Behind this front sits the camera of a sewer crawler; it also holds the close-range lights. Datum is the camera's pan axis, upright.

- Housing: a drum of 54 mm diameter and 42 mm height, cut flat 12.5 mm ahead of the axis. The flat has a cord seal and four M2 threads, 19.7 mm to the sides and 15.5 mm up and down.
- The drum swings in a fork with a 28 mm radius.
- Camera: a 12 mm barrel, 6.2 mm long from the flat, held by two M2 screws 4.5 mm to the sides and 11.5 mm up.
- Window: a 16 x 3 mm disc on a 14 x 1 mm O-ring, under a bonded ring with a 20 mm spigot, 2.8 mm long.
- Four 3 mm LEDs, and two 4 x 8 mm lasers on the lens's level, 28 mm apart. Each looks through a 4.5 x 1 mm glass.

Stray light must not reach the lens. Submerged, 1 bar inside. 120 a year.

I mill this block from 6061 aluminium: seats for glass, lasers and window must line up, and 120 a year do not pay for a mould. It is finished black against reflections from its own lights.

It completes the drum and ends in a flat front 22 mm ahead of the axis, so it is 9.5 mm thick. A 20 mm seat, 3 mm deep, takes the window's ring and O-ring; the barrel stands in a 12.1 mm bore behind it.

The LEDs sit 11.3 mm out in both directions, clear of that seat. LEDs and lasers enter from behind, each behind its own glass seat, so no light reaches the lens through a shared window. The camera's two M2 threads are 6.5 mm deep and blind.

Even over the whole flat, gas pressure puts only 48 x 42 x 0.1 / 4 = 50 N on each fixing screw. Their heads sit 1.7 mm above the parting plane, within the drum's radius, so they pass the fork. Shallow scallops and corner notches shape the front.

The part in build123d (millimetres):

```python
"""Camera face."""

from build123d import *

CAMERA_D = 54
CAMERA_H = 42
CAMERA_SPLIT = 12.5
CAMERA_FRONT = 22
CAMERA_SCREWS = [(side * 19.7, z) for side in (1, -1) for z in (15.5, -15.5)]
FACE_SCALLOP, FACE_NOTCH = (12.5, 24, 0.5), (21.5, 19, 1.7)  # on either side of the lens: nearest point, radius, depth; in each corner: x, z, radius
NEAR_LEDS = [(side * 11.3, z) for side in (1, -1) for z in (11.3, -11.3)]
LASERS, LASER, PORT_GLASS = [(-14, 0), (14, 0)], (4, 8), (4.5, 1)
MODULE_SCREWS = [(-4.5, 11.5), (4.5, 11.5)]
BEZEL_SEAT = (20, 3)


def circles(plane, spots, d):
    with BuildSketch(plane) as sketch:
        with Locations(*spots):
            Circle(d / 2)
    return sketch.sketch


def panel(plane, u, v, radius=0):
    """A rectangle from u[0] to u[1] and v[0] to v[1]."""
    with BuildSketch(plane) as sketch:
        with Locations((sum(u) / 2, sum(v) / 2)):
            Rectangle(u[1] - u[0], v[1] - v[0])
        if radius:
            fillet(sketch.vertices(), radius)
    return sketch.sketch


def span(width, middle=0):
    return middle - width / 2, middle + width / 2


def across(y):
    """The plane at y, with x and z as its axes; it faces forward."""
    return Plane.XZ.offset(-y)


CAMERA_SCREW_SEAT, NEAR_LED_Y, LENS_BARREL, LASER_END, MODULE_TAP = 14.2, 15.7, 12, 19.6, 6.5  # the screws' heads lie within the drum
FACE_SCALLOPS, LASER_PORT_Y = [(side * sum(FACE_SCALLOP[:2]), 0) for side in (1, -1)], CAMERA_FRONT - FACE_SCALLOP[2] - PORT_GLASS[1]


def face_notches(plane):
    (x, z, radius), size = FACE_NOTCH, 10
    with BuildSketch(plane) as sketch:
        with GridLocations(2 * x + size, 2 * z + size, 2, 2):
            RectangleRounded(size, size, radius)
    return sketch.sketch


with BuildPart() as face:
    Cylinder(CAMERA_D / 2, CAMERA_H)
    extrude(panel(across(-CAMERA_SPLIT), span(CAMERA_D), span(CAMERA_H)), amount=CAMERA_FRONT - CAMERA_SPLIT, mode=Mode.INTERSECT)
    back, front = across(-CAMERA_SPLIT), across(-CAMERA_FRONT)
    extrude(circles(front, FACE_SCALLOPS, 2 * FACE_SCALLOP[1]), amount=-FACE_SCALLOP[2], mode=Mode.SUBTRACT)
    extrude(face_notches(back), amount=CAMERA_D, mode=Mode.SUBTRACT)
    for spots, d in (([(0, 0)], LENS_BARREL + 0.1), (CAMERA_SCREWS, 2.2), (NEAR_LEDS, 3.1), (LASERS, 2)):
        extrude(circles(back, spots, d), amount=CAMERA_D, mode=Mode.SUBTRACT)
    extrude(circles(front, [(0, 0)], BEZEL_SEAT[0]), amount=-BEZEL_SEAT[1], mode=Mode.SUBTRACT)
    extrude(circles(across(-CAMERA_SCREW_SEAT), CAMERA_SCREWS, 4.2), amount=CAMERA_D, mode=Mode.SUBTRACT)
    extrude(circles(back, NEAR_LEDS, 4), amount=NEAR_LED_Y + 1 - CAMERA_SPLIT, mode=Mode.SUBTRACT)
    extrude(circles(front, NEAR_LEDS, PORT_GLASS[0] + 0.1), amount=-PORT_GLASS[1], mode=Mode.SUBTRACT)
    extrude(circles(front, LASERS, PORT_GLASS[0] + 0.1), amount=LASER_PORT_Y - CAMERA_FRONT, mode=Mode.SUBTRACT)
    extrude(circles(back, LASERS, LASER[0]), amount=LASER_END - CAMERA_SPLIT, mode=Mode.SUBTRACT)
    extrude(circles(back, MODULE_SCREWS, 2), amount=MODULE_TAP, mode=Mode.SUBTRACT)

result = face.part
```
